A drone's battery is dropped into its well by hand many times a day and stands on a bare metal cradle. A cushion is needed between them.

- Cradle: a flat aluminium floor, 86 mm wide and 162 mm long between its bends.
- Battery: hard plastic case, 90 x 163 mm at the base, 230 mm high, 4.8 kg.
- The latch above turns in a plane 234.5 mm over the cradle's floor. It must swing across the battery without rubbing, yet leave it no more than 2 mm to rise.
- The cushion mustn't come out with the battery.
- Rotor vibration, hard landings, water and spray drift.
- 300 a year.

The height decides the thickness. Between cradle and latch there are 234.5 - 230 = 4.5 mm to share. A 3 mm pad leaves 1.5 mm, so the latch turns freely and the battery can hardly lift.

The material is solid EPDM rubber rather than soft foam, which would settle under daily use and let that gap grow. At 47 N over 80 x 150 mm the pressure is only 0.004 MPa, so the battery's height stays steady.

The pad ends 3 mm short of the cradle's long edges and 6 mm short of its bends, so it lies flat. Rounded corners of 5 mm are less easily peeled up by a sliding battery. An adhesive back holds it down.

It is cut by laser from sheet, with no tool to make.

CAD program (build123d, mm):

```python
"""Battery pad."""

from build123d import *

BATTERY = (90, 163, 230)
CRADLE_W = 86
PAD_T = 3


def outline(points, radius=0, plane=Plane.XY):
    """A polygon, with its corners rounded if a radius is given."""
    points = list(points)
    turn = sum(a[0] * b[1] - a[1] * b[0] for a, b in zip(points, points[1:] + points[:1]))
    with BuildSketch(plane) as sketch:
        Polygon(*(points if turn > 0 else points[::-1]), align=None)
        if radius:
            fillet(sketch.vertices(), radius)
    return sketch.sketch


def block(x, y, z, radius=0, mode=Mode.ADD):
    """A box between two values on each axis, with rounded upright edges."""
    extrude(outline([(x[0], y[0]), (x[1], y[0]), (x[1], y[1]), (x[0], y[1])], radius, Plane.XY.offset(min(z))), abs(z[1] - z[0]), mode=mode)


def span(size, middle=0):
    return middle - size / 2, middle + size / 2


with BuildPart() as part:
    block(span(CRADLE_W - 6), span(BATTERY[1] - 13), (0, PAD_T), 5)

result = part.part
```
